This is the fixed body, 125 mm wide and 460 long, of a level ball screw slide, 600 a year; x runs from its centre plane, y from its blank end and z from the machine bed, whose M6 threads lie at x ±14, every 50 from y 40 to 340, with 6 mm dowels at x 0, y 28 and 128. It carries two 15 mm wide rails, 360 long, at x ±37.5 and z 12 from y 15 (M4 every 60 from y 45), level within 0.02 under 1,460 N on a block, below a 16 mm screw at z 41; a bearing support (M5 at x ±32.5, y 6, tongue down to z 8); a drive housing (M5 at x ±36, y 409 and 435, 6 mm dowels at y 422); and end plates (M6 at x ±49.5, z 10). The carriage passes over its sides at z 54.5, dropping to 52 beyond x ±60.5, and sensors mount anywhere along them on M3 square nuts.

The section is the same all along, so I extrude it in 6063, saw it and mill only what must be true. The floor is 10 mm thick and rises to 12 under the rails. Each rail lies against a milled shoulder at x ±45, 3 mm high, which sets the two parallel. The 6 mm side walls slope from 53.5 down to 48 at the outside, so they follow the carriage's underside.

The bed screws go in from above. At x ±14 an M6 head of 10 mm passes the 16 mm screw with 1 mm to spare, and its counterbore is 4 deep. The second bed dowel gets a slot 8 long, so the pitch of the dowels need not be exact.

A pocket 3 mm deep at the blank end stops the support's tongue. A T-slot along each side, 6 wide inside with a 4 mm mouth, holds the square nuts. The rail seats need inspection to 0.02. The piece is anodised.

The part in CadQuery (millimetres):

```python
"""X base."""

import cadquery as cq

PITCH = {3: 0.5, 4: 0.7, 5: 0.8, 6: 1}
CLEAR = {3: 3.4, 4: 4.5, 5: 5.5, 6: 6.6}
CBORE = {3: 6, 4: 7.5, 6: 11}
BREAK = 0.5  # chamfer on the top edge of the rails' shoulders
MOUTH = 0.3  # chamfer on tapped and reamed holes
PLAY = 0.04  # the second dowel's slot is this much wider than the dowel
DOWEL = 6
DOWEL_TIGHT = 5.98
DOWEL_FREE = 6.02
DOWEL_SLOT = (8, DOWEL + PLAY)  # length and width of the seat of each second dowel
SET_PLAY = 0.1  # of the floating support, between the rails' shoulders and behind its tongue
GAP = 1  # the stop pocket's cut starts this far outside the blank end
STROKE = 200
DEAD_LENGTH = 260  # of a base, beyond its stroke
LENGTH = STROKE + DEAD_LENGTH  # of the base
WIDTH = 125
WALL_EDGE, WALL_TOP = 48, 53.5  # the wall's top slopes up between these heights
WALL_CREST = 57.5  # where the slope ends
WALL = 6
SEAT_Z, LEDGE_Z = 12, 15  # the rails' seats, and the wall's foot, which is their shoulder and takes the end screws
CHANNEL_X, CHANNEL_Z = 28, 10  # the floor between the seats
STOP_X, STOP_Z, STOP_R = 26, 7, 11  # a pocket in that floor stops the floating support's tongue
SLOT_Z, SLOT_MOUTH, SLOT_LIP = 9.5, 4, 1.5  # T-slot for the sensors
SLOT_WIDE, SLOT_DEEP = 6, 4  # its room for M3 square nuts to DIN 562
GROOVE_Z, GROOVE_WIDE = 18.5, 1.4  # the fine V-groove above it
MOUNT_X, MOUNT_FIRST, MOUNT_PITCH, MOUNT_SINK = 14, 40, 50, 4  # two rows of floor holes for M6
BASE_DOWELS = (28, 128)
END_THREAD = 13  # depth of the M6 threads in the ends
LOW_SCREWS = (49.5, 10)
RAIL_X, RAIL_FROM, RAIL_SHORT = 37.5, 15, 100  # the rail starts RAIL_FROM into the base, and is RAIL_SHORT shorter
RAIL_W = 15
RAIL_PITCH = 60
RAIL_END = 6
SHOULDER_X = RAIL_X + RAIL_W / 2
SUPPORT = 12
SUPPORT_SCREW_X = 32.5
HOUSING = 82
HOUSING_SCREW_X, HOUSING_SCREWS_AT, HOUSING_DOWELS_AT = 36, (31, 57), 44
SIDES = (-1, 1)


def mirrored(half):
    return half + [(-x, z, r) for x, z, r in reversed(half)]


def base_section():
    side = WIDTH / 2
    lip, back = side - SLOT_LIP, side - SLOT_DEEP
    slot = [(side, SLOT_MOUTH / 2), (lip, SLOT_MOUTH / 2), (lip, SLOT_WIDE / 2), (back, SLOT_WIDE / 2)]
    return mirrored([
        (side, 0, 0),
        *[(x, SLOT_Z - z, 0.4) for x, z in slot], *[(x, SLOT_Z + z, 0.4) for x, z in reversed(slot)],
        (side, GROOVE_Z - GROOVE_WIDE / 2, 0), (side - GROOVE_WIDE / 2, GROOVE_Z, 0), (side, GROOVE_Z + GROOVE_WIDE / 2, 0),
        (side, WALL_EDGE, 3), (WALL_CREST, WALL_TOP, 1), (side - WALL, WALL_TOP, 0.5), (side - WALL, LEDGE_Z, 1.5),
        (SHOULDER_X + BREAK, LEDGE_Z, 0), (SHOULDER_X, LEDGE_Z - BREAK, 0), (SHOULDER_X, SEAT_Z, 0),
        (CHANNEL_X, SEAT_Z, 0), (CHANNEL_X, CHANNEL_Z, 0.5),
    ])


def stop_pocket():
    """In the base's floor, open to its blank end, as corners (x, y, radius)."""
    return mirrored([(STOP_X, -GAP, 0), (STOP_X, SUPPORT + SET_PLAY, STOP_R)])


def outline(corners):
    """A sketch through the corners, each rounded to its radius."""
    points = [(x, y) for x, y, _ in corners]
    sketch = cq.Sketch().polygon(points + points[:1])
    for x, y, radius in corners:
        if radius:
            sketch = sketch.reset().vertices(cq.selectors.NearestToPointSelector((x, y, 0))).fillet(radius)
    return sketch.reset()


def pair(x, y):
    return [(s * x, y) for s in SIDES]


def rail_stations():
    """The screws of a rail, from its middle."""
    count = int((LENGTH - RAIL_SHORT - 2 * RAIL_END) // RAIL_PITCH) + 1
    return [(k - (count - 1) / 2) * RAIL_PITCH for k in range(count)]


def rail_holes():
    rail_middle = RAIL_FROM + (LENGTH - RAIL_SHORT) / 2
    return [p for y in rail_stations() for p in pair(RAIL_X, rail_middle + y)]


def mount_holes():
    return [p for y in range(MOUNT_FIRST, LENGTH - HOUSING, MOUNT_PITCH) for p in pair(MOUNT_X, y)]


def support_holes():
    return pair(SUPPORT_SCREW_X, SUPPORT / 2)


def housing_holes(start):
    return [p for y in HOUSING_SCREWS_AT for p in pair(HOUSING_SCREW_X, start + y)]


def housing_dowels(start):
    return pair(HOUSING_SCREW_X, start + HOUSING_DOWELS_AT)


def drilled_depth(m, thread):
    return thread + 3 * PITCH[m]


def tapped_blind(body, plane, places, m, thread):
    return (
        body.copyWorkplane(plane).pushPoints(places).cskHole(m, m + 2 * MOUTH, 90, thread)
        .copyWorkplane(plane).pushPoints(places).hole(m - PITCH[m], drilled_depth(m, thread))
    )


def chamfered(body, plane, places, d):
    """A reamed or bored seat, or a thread that runs through, with its lead-in."""
    return body.copyWorkplane(plane).pushPoints(places).cskHole(d, d + 2 * MOUTH, 90)


def dowel_seats(body, places, depth):
    """A reamed hole for the first dowel, and for the second a slot that points at it."""
    first, second = places
    body = chamfered(body, cq.Workplane("YX"), [(first, 0)], DOWEL_FREE)
    for grown, deep, taper in ((0, depth, 0), (2 * MOUTH, MOUTH, 45)):
        slot = (
            cq.Workplane("XY", origin=(0, second, 0))
            .pushPoints([(0, 0)])
            .slot2D(DOWEL_SLOT[0] + grown, DOWEL_SLOT[1] + grown, 90)
            .extrude(deep, taper=taper)
        )
        body = body.cut(slot)
    return body


seats = cq.Workplane("XY", origin=(0, 0, SEAT_Z))
channel = cq.Workplane("XY", origin=(0, 0, CHANNEL_Z))
fore = cq.Workplane("XZ")
aft = cq.Workplane("ZX", origin=(0, LENGTH, 0))

part = cq.Workplane("XZ").placeSketch(outline(base_section())).extrude(-LENGTH)
part = part.cut(
    cq.Workplane("XY", origin=(0, 0, STOP_Z)).placeSketch(outline(stop_pocket())).extrude(CHANNEL_Z - STOP_Z)
)
part = chamfered(part, seats, rail_holes(), 4)
part = chamfered(part, seats, housing_dowels(LENGTH - HOUSING), DOWEL_TIGHT)
part = chamfered(part, seats, support_holes() + housing_holes(LENGTH - HOUSING), 5)
# bolted to the bed from inside
part = part.copyWorkplane(channel).pushPoints(mount_holes()).cboreHole(CLEAR[6], CBORE[6], MOUNT_SINK)
part = dowel_seats(part, BASE_DOWELS, CHANNEL_Z)
part = tapped_blind(part, fore, pair(*LOW_SCREWS), 6, END_THREAD)
part = tapped_blind(part, aft, [(z, x) for x, z in pair(*LOW_SCREWS)], 6, END_THREAD)

result = part
```
